The after deck of a small boat is an ASA sheet only 2.5 mm thick, sloping at 23 degrees, and it needs backing where a radio antenna stands; a hand may knock the antenna's top, 374 mm up, with 20 N. From a point on the slope's centre line, 105 mm up from its foot, measured uphill and to port, the flat underside runs from -100 to 85 mm and is 450 mm wide; the antenna's foot is at (30, 120), with a 36 mm cable hole and four 2.9 mm screws on a 38 mm square driven from below. Also on the slope are a stop button at (38, -155) with a 29.5 mm nut, a vent at (-48, -100) with a 22 mm nut, two glands at (-34, -27) and (-34, -53) with 18 mm nuts, and a cable seal at (-55, 95) whose seat under the deck is 46 mm long across the slope and 31 mm wide; one is made a year.

The knock gives 20 N x 374 mm = 7.5 N m at the antenna's foot. Over a 38 mm screw square that is about 98 N in each of two screws, too local for a thin formed sheet. A 6 mm plate spreads it over most of the slope.

ABS bonds well to ASA and is cut by laser, with the screw holes drilled. At 160 x 440 mm the plate stays on the flat and ties antenna and stop button into one panel.

Only the antenna's screws go through it. The other fittings clamp the deck sheet itself, so the plate clears them: 41.5 mm round the button, 36 mm round the vent, a slot 30 mm wide for both glands and one of 50 x 34 mm for the cable seal. The round openings and the gland slot leave 6 or 7 mm round the button's nut and beside the flats of the others, and at least 4.6 mm at their corners. The nuts are 5 or 6 mm thick and lie within the plate's thickness, so the hexagon nuts of vent and glands are tightened with a socket or tube spanner, and the button's, which is round and notched, with the toothed tube key made for 22 mm buttons; an open spanner does not reach them.

The model, in CadQuery:

```python
"""Ramp doubler. Bonded under the ramp; the mast's screws go through it, and the nuts of button, glands and vent and the cable seal's seat clear it. x runs uphill and y to port; the upper face, z = 6, is bonded to the deck."""

import math
import cadquery as cq

CLEAR = {2: 2.4, 3: 3.4, 4: 4.5, 5: 5.5, 6: 6.6}  # clearance holes for screws


def sin(angle):
    return math.sin(math.radians(angle))


def cos(angle):
    return math.cos(math.radians(angle))


def tan(angle):
    return math.tan(math.radians(angle))


SKIN = 2.5
NOTCH = 332
RAMP = 23

GROMMET_HOLE = 18  # it passes a USB plug
VENT_AT = (385, -100)
VENT_NUT = (22, 5)
PUCK_GROMMET = (378, 95)
GLANDS_AT = (398, -40)
GLAND_PITCH = 26
MAST_FOOT, MAST_RAKE = (458, 120, 78), 4
MAST_HOLE = 36
SOCKET_SCREWS = 38
DOUBLER, DOUBLER_X = (160, 440, 6), 429  # under the ramp, for the mast and the stop button
STOP_AT = (464, -155)
STOP_COLLAR = (29.5, 6)

# where the raked axis of the mast meets the ramp
MAST_DROP = (MAST_FOOT[2] - SKIN - (MAST_FOOT[0] - NOTCH) * tan(RAMP)) / (cos(MAST_RAKE) - sin(MAST_RAKE) * tan(RAMP))
MAST_SEAT = (MAST_FOOT[0] - MAST_DROP * sin(MAST_RAKE), MAST_FOOT[1])


def on_doubler(x, y):
    """The place on the doubler of a point of the ramp, given in plan."""
    return (x - DOUBLER_X) / cos(RAMP), y


GLAND_NUT = (18, 5)

doubler = (
    cq.Workplane("XY")
    .box(*DOUBLER, centered=(True, True, False))
    .edges("|Z")
    .fillet(12)
)

# mast, stop button and vent
for place, d in [(MAST_SEAT, MAST_HOLE), (STOP_AT, STOP_COLLAR[0] + 12), (VENT_AT, VENT_NUT[0] + 14)]:
    doubler = doubler.cut(
        cq.Workplane("XY").pushPoints([on_doubler(*place)]).circle(d / 2).extrude(DOUBLER[2])
    )

# screws of the mast's socket
doubler = doubler.cut(
    cq.Workplane("XY")
    .center(*on_doubler(*MAST_SEAT))
    .rarray(SOCKET_SCREWS, SOCKET_SCREWS, 2, 2)
    .circle(CLEAR[3] / 2)
    .extrude(DOUBLER[2])
)

# glands
doubler = doubler.cut(
    cq.Workplane("XY")
    .center(*on_doubler(*GLANDS_AT))
    .slot2D(GLAND_PITCH + GLAND_NUT[0] + 12, GLAND_NUT[0] + 12, 90)
    .extrude(DOUBLER[2])
)

# cable seal
doubler = doubler.cut(
    cq.Workplane("XY")
    .center(*on_doubler(*PUCK_GROMMET))
    .slot2D(GROMMET_HOLE + 32, GROMMET_HOLE + 16, 90)
    .extrude(DOUBLER[2])
)

result = doubler
```
